An ultrasonic motor pushes its slide through one small contact piece, bonded to the middle of the long edge of a vibrating ceramic plate, 18 mm long and 3 mm thick. The piece rubs on a flat alumina strip, 3.6 mm high and 34 mm long, centred on the plate's mid-plane; the strip travels 15.5 mm each way from centre, and its face can be set 1 to 2 mm from the plate's edge. Springs press the contact with 9.7 N, it slips at about 2.4 N along the strip, and it moves by less than a micron near 200 kHz. It runs dry in clean-room air, and 300 are needed per year.

The contact must wear slowly against alumina and follow the plate without bending, so it is alumina too. It is a plain prism, which can be pressed along its 3 mm depth, fired, and then ground on foot and nose only.

The foot is 3 mm wide, and with the plate's full 3 mm thickness gives 9 mm² of glue. At slip the bond sees 2.4 / 9 = 0.27 MPa in shear. Shaking the piece loads it far more: 8.1 mm³ of alumina weighs 0.032 g, and a full micron of movement, 0.5 µm each way at 200 kHz, takes 0.000032 × (2π × 200 000)² × 0.0000005 = 25 N, or 25 / 9 = 2.8 MPa. Together that is about 3 MPa. A stiff epoxy holds about 20 MPa in a static shear test, but this bond sees a billion cycles in 1.4 hours, so its life must still be proved on running motors. The sides taper over 1.5 mm to a 0.6 mm nose, which keeps the piece light and stocky.

On 0.6 × 3 mm the preload gives 9.7 / 1.8 = 5.4 MPa. At the end of travel the strip still reaches 17 − 15.5 − 0.3 = 1.2 mm past the nose. Above and below, 0.3 mm of strip remains, so the nose doesn't run on its edges.

CAD program (CadQuery, mm):

```python
"""Friction tip."""

import cadquery as cq

TIP_H, TIP_FOOT, TIP_NOSE = 1.5, 3, 0.6
PLATE_T = 3

result = (
    cq.Workplane("XY")
    .polyline([
        (0, -TIP_FOOT / 2),
        (0, TIP_FOOT / 2),
        (-TIP_H, TIP_NOSE / 2),
        (-TIP_H, -TIP_NOSE / 2),
    ])
    .close()
    .extrude(PLATE_T / 2, both=True)
)
```
